- Carries the soft tyre of a throwing wheel on a brushless motor's bell.
- Datum: the bell's front face, on the motor's axis.
- Motor: bell 46.4 mm across; four M3 threads on a 12 mm circle; a shaft of just under 4 mm stands 5 mm proud.
- Tyre: silicone, cured onto this part; 55 mm outside, from 3 to 17 mm in front of the bell. It wants at least 4 mm of rubber to grip a ball.
- Speed: 8,830 rpm, both ways, with quick changes from ball to ball. Low inertia and true running count.
- Torque: 0.06 N m at peak.
- Screws are tightened from the front.
- Two in each robot, 4,000 a year.

At 8,830 rpm balance matters more than strength, so the hub is turned, with its centre bore and rim true to each other. The 4 mm bore fits closely on the motor's shaft and centres it; the screws only clamp.

It is a thin cup in 6061 aluminium. A 3.2 mm web lies on the bell, with four 3.2 mm holes on the 12 mm circle. The rim is 2.5 mm thick and 18 mm long, so it supports the tyre's whole width with 1 mm to spare in front. The cup opens to the front, where a driver reaches the screws.

An outside diameter of 45 mm leaves 5 mm of rubber under the 55 mm tread. A smaller hub would need more silicone, which swells more at speed. A solid hub would only add inertia to every change of speed.

CAD program (FreeCAD, mm):

```python
"""Wheel hub."""

import math
import FreeCAD as App
import Part
from FreeCAD import Vector

WHEEL_W = 14
HUB_D = 45
FRAME_X = -35
BELL_H = 25
BELL_HOLES = [(6, 45 + 90 * k) for k in range(4)]


def polar(radius, angle, about=(0, 0)):
    return (about[0] + radius * math.cos(math.radians(angle)), about[1] + radius * math.sin(math.radians(angle)))


def circle_of(places, about=(0, 0)):
    return [polar(r, a, about) for r, a in places]


def holes(spots, start, end, d):
    return [Part.makeCylinder(d / 2, end - start, Vector(x, y, start)) for x, y in spots]


def turned(profile):
    """A profile of (radius, height) points, revolved about z."""
    points = [Vector(0, r, z) for r, z in profile]
    face = Part.Face(Part.makePolygon(points + points[:1]))
    return face.revolve(Vector(0, 0, 0), Vector(0, 0, 1), 360)


HUB_LENGTH = -FRAME_X - BELL_H + WHEEL_W / 2 + 1
HUB_OUTSIDE = [(HUB_D / 2 - 0.5, 0), (HUB_D / 2, 0.5), (HUB_D / 2, HUB_LENGTH - 0.5), (HUB_D / 2 - 0.5, HUB_LENGTH)]
HUB_WEB = 3.2
HUB_INSIDE = [(2, 0), (2, HUB_WEB), (HUB_D / 2 - 2.5, HUB_WEB), (HUB_D / 2 - 2.5, HUB_LENGTH)]

hub = turned(HUB_OUTSIDE + HUB_INSIDE[::-1])
hub = hub.cut(holes(circle_of(BELL_HOLES), 0, HUB_WEB, 3.2))

result = hub
Part.show(result)
```
